The sheet cap on top of the robot's wrist is folded from one 1.5 mm blank, so its four walls are loose flaps. A conduit is screwed into its roof and tugs at it in every move, by some 20 N. I need a piece inside that ties the flaps together.

Datum is the conduit's axis and the roof's outer face. Inside, the front wall is at 23, the back wall at 27.5 the other way, and the side walls at 32.8 each. The bends to the roof have an inside radius of 1.5. The conduit's nut hangs from the roof, 30 across flats, down to 7.5. The wrist bar's end is at 21. Tubes pass through the middle. 200 a year, indoors.

Welding the corners would also join the flaps, but then they'd need grinding and the cap would warp. A milled 6061 frame does it with screws.

It fills the cap's inside: 65.6 wide, tight between the side walls, and 50 deep, touching the front and 0.5 short of the back. The middle has a 37 mm hole. The nut measures 34.6 over its corners, so it turns freely within the frame and the two can share the same height.

The frame is 10 thick and lies from 3.5 to 13.5 below the roof's outside. That is 2 under the sheet, clear of the bends, and 7.5 above the bar.

Four M3 screws come in through the walls, two in front and one at each side, into blind threads 6 deep. They sit beside the hole's thinnest walls, where there is metal for them.

A fifth M3 screw holds the back flap; without it the frame would tie only three of the four. Its thread, also 6 deep, is in the middle of the back face, where the wall is 8.5 thick; the tap drill goes 7 deep and leaves 1.5. An M3 washer, 0.5 thick, fills the gap between frame and flap, and a dab of grease holds it in place while the frame goes in. I ask the cap's designer for a 3.4 hole to match, in the middle of the back wall, 8.5 below the roof's outside.

The part in CadQuery (millimetres):

```python
"""Cap ring. Ties the cap's flaps together round the conduit's nut; its origin lies in its middle plane, on the hose."""

import cadquery as cq


def both(size):
    return (-size, size)


PITCH = {3: 0.5, 4: 0.7, 5: 0.8, 6: 1, 8: 1.25, 10: 1.5, 12: 1.75}
SHEET = 1.5
CLAMP_BACK = 12
BAR_D = 40
BAR_W = 65
HOSE_X = 29
RING_T = 10
RING_D = 37
RING_FRONT = both(18)
RING_SIDE = -17
XP = (1, 0, 0)
XN = (-1, 0, 0)


def drill(body, point, way, diameter, depth):
    plane = cq.Plane(origin=point, normal=way)
    return body.cut(cq.Workplane(plane).circle(diameter / 2).extrude(depth))


def tap(body, point, way, m, depth):
    """A blind thread at its major diameter, with its tap drill two pitches deeper."""
    body = drill(body, point, way, m, depth)
    return drill(body, point, way, round(m - PITCH[m], 1), depth + 2 * PITCH[m])


back, front, half = SHEET + 0.5 - HOSE_X, CLAMP_BACK + BAR_D - HOSE_X, BAR_W / 2 + 0.3
tie = (
    cq.Workplane("XY")
    .box(front - back, 2 * half, RING_T)
    .edges("|Z")
    .fillet(2)
    .translate(((back + front) / 2, 0, 0))
    .cut(cq.Workplane("XY").circle(RING_D / 2).extrude(RING_T / 2, both=True))
)
for y in RING_FRONT:
    tie = tap(tie, (front, y, 0), XN, 3, 6)
tie = tap(tie, (back, 0, 0), XP, 3, 6)  # a washer fills the gap to the back flap
for s in both(1):
    tie = tap(tie, (RING_SIDE, s * half, 0), (0, -s, 0), 3, 6)

result = tie
```
